- The top rail along one half of a 9.8 m walkway; people hold it and lean on it.
- Its top is 800 mm above the deck, and the deck is 3.2 m above the floor.
- Datum: the walkway's mid-length, measured along the rail.
- It stands on posts with level tops at 0, 925, 1,850, 2,775, 3,700, 4,320 and 4,880 mm. Posts are 30 mm square, except those at 0 and 4,320, which are 70 mm long in the rail's direction.
- At 0 it meets the rail of the other half, on the same post.
- At the far end, a cross rail butts against its inner side, centred on the last post.
- Load: 0.5 kN sideways, anywhere.
- Indoors, clay dust and damp.
- 80 a year.

A hollow section gives a smooth grip and welds straight onto the posts. I use S235, 40 x 30 x 2.5, sawn and painted with the railing.

It lies flat, with the 40 mm side level, because people push sideways. In the widest bay, 500 N x 925 / 4 = 116 N m on 3,230 mm³ gives 36 MPa. Lying flat also leaves 5 mm beside each 30 mm post for the weld.

The tube is 4,900 mm long, and 4,903 with its cap. One end stops at the middle of the shared post, so each half has 35 mm to stand on. The other end runs 5 mm past the last post, which leaves room for the weld there too. The tube needs no bends or holes.

The cross rail covers only the side of the far end. An open tube would leave a sawn edge there, where hands turn the corner, and let damp in. So a plate of 37.5 x 27.5 x 3 is welded over that end before the rail is painted. It leaves 1.25 mm of the tube's edge all round for the weld. The cap stands 3 mm past the cross rail's outer side, so weld and edges are ground smooth and round.

A guard rail at this height above the floor needs its top 1,100 mm above the deck. At the brief's 800 mm, this one is 300 mm short. The posts set that height, so I've asked their designer to make them all 300 mm longer. A push of 500 N then bends a post with 500 x 1.1 = 550 N m at the deck, which their 30 x 30 x 2.5 tube in S355 takes at about 260 MPa.

Longer posts open the gap between knee rail and handrail from 360 to 660 mm, and 500 is the most allowed. I've therefore asked for a second knee rail in the middle of it. This rail fits the longer posts unchanged. Without them and the second knee rail, the walkway isn't safe to use.

The part in FreeCAD (millimetres):

```python
"""Side handrail. Here z runs along the rail from the walkway's mid-length, and y points up."""

import FreeCAD as App
import Part
from FreeCAD import Vector

WALK_X = 4900
HANDRAIL = (40, 30, 2.5)  # w, h, wall: hollow section, outside corners of twice the wall
END_CAP_T = 3


def rounded_bar(w, h, radius, length):
    bar = Part.makeBox(w, h, length, Vector(-w / 2, -h / 2, 0))
    corners = [e for e in bar.Edges if e.BoundBox.ZLength > length / 2]
    return bar.makeFillet(radius, corners)


def hollow(section, length):
    w, h, wall = section
    outside = rounded_bar(w, h, 2 * wall, length)
    inside = rounded_bar(w - 2 * wall, h - 2 * wall, wall, length)
    return outside.cut(inside)


def end_cap(section, t=END_CAP_T):
    """Shuts a hollow section, with half its wall left for the weld."""
    w, h, wall = section
    return rounded_bar(w - wall, h - wall, 1.5 * wall, t)


def make_side_handrail():
    rail = hollow(HANDRAIL, WALK_X)
    cap = end_cap(HANDRAIL).translated(Vector(0, 0, WALK_X))  # at the walkway's corner; ground smooth
    return rail.fuse(cap).removeSplitter()


result = make_side_handrail()
Part.show(result)
```
